At the foot of a toy helicopter's mast, one bearing must guide two members that turn against each other at up to 5,900 rpm each: a Ø1.5 mm tube and, inside it, a Ø0.9 mm shaft. It goes from below into a Ø2.48 mm plastic seat, 3.2 mm deep. Measured from the seat's lower face, the tube ends 1.3 mm above it, and the shaft passes right through. A gear hub of Ø3.1 mm on the shaft rests 0.7 mm below that face; in flight it must rise 0.4 mm, together with the tube, and then press on the bearing with up to 0.18 N. It runs indoors, and 200,000 a year are needed.

One piece with two bores keeps tube and shaft on the same line. I turn it from free-cutting brass, which runs well against steel and can be drilled and parted off in one chucking.

The 2.5 mm shank has 0.02 mm of interference in the seat, a knurl to hold it and a small chamfer to start it. The flange is 0.3 mm thick, which leaves exactly the 0.4 mm of travel under it. At 3.4 mm across it covers the whole hub. The pressure there is about 0.18 N ÷ 6.5 mm² = 0.03 MPa.

The upper bore is 1.55 mm and stops 0.9 mm above the seat's face, so the tube's end stays 0.4 mm clear of the step. It guides 1.7 mm of tube at rest, and 1.3 mm in flight, when the tube has risen by 0.4 mm. Below the step a 0.95 mm bore guides the shaft over 1.2 mm, flange included.

CAD program (build123d, mm):

```python
"""Lower bush, drawn upside down: z = 0 is the seat's lower face, and the shank, which goes up into the seat, points to -z.
It starts as the mast's upper bush, which has one wide bore right through; the flange end is then filled and bored for the shaft."""

from build123d import *

CLOSE = 0.05
SHAFT_D = 0.9
SHAFT_BORE = SHAFT_D + CLOSE
BUSH_D, BUSH_BORE, BUSH_SHANK, BUSH_LEAD, BUSH_FLANGE_D, BUSH_FLANGE = 2.5, 1.55, 3.0, 0.1, 3.4, 0.3
BUSH_STEP = 0.9  # the lower bush guides the inner shaft up to here and the tube beyond
BOTTOM = (Align.CENTER, Align.CENTER, Align.MIN)
TOP = (Align.CENTER, Align.CENTER, Align.MAX)


def disc(at, d):
    with BuildSketch() as shape:
        with Locations(at):
            Circle(d / 2)
    return shape.sketch


def upright(sketch, z0, z1, mode=Mode.ADD):
    """Extrudes a plan from z0 to z1."""
    extrude(Plane.XY.offset(z0) * sketch, z1 - z0, dir=(0, 0, 1), mode=mode)


def make_upper_bush():
    """The flange stands on z = 0, the knurled shank points down."""
    with BuildPart() as bush:
        Cylinder(BUSH_D / 2, BUSH_SHANK, align=TOP)
        chamfer(bush.edges().sort_by(Axis.Z)[0], BUSH_LEAD)
        Cylinder(BUSH_FLANGE_D / 2, BUSH_FLANGE, align=BOTTOM)
        upright(disc((0, 0), BUSH_BORE), -BUSH_SHANK, BUSH_FLANGE, Mode.SUBTRACT)
    return bush.part


with BuildPart() as bush:
    add(make_upper_bush())
    upright(disc((0, 0), BUSH_BORE), -BUSH_STEP, BUSH_FLANGE)
    upright(disc((0, 0), SHAFT_BORE), -BUSH_STEP, BUSH_FLANGE, Mode.SUBTRACT)

result = bush.part
```
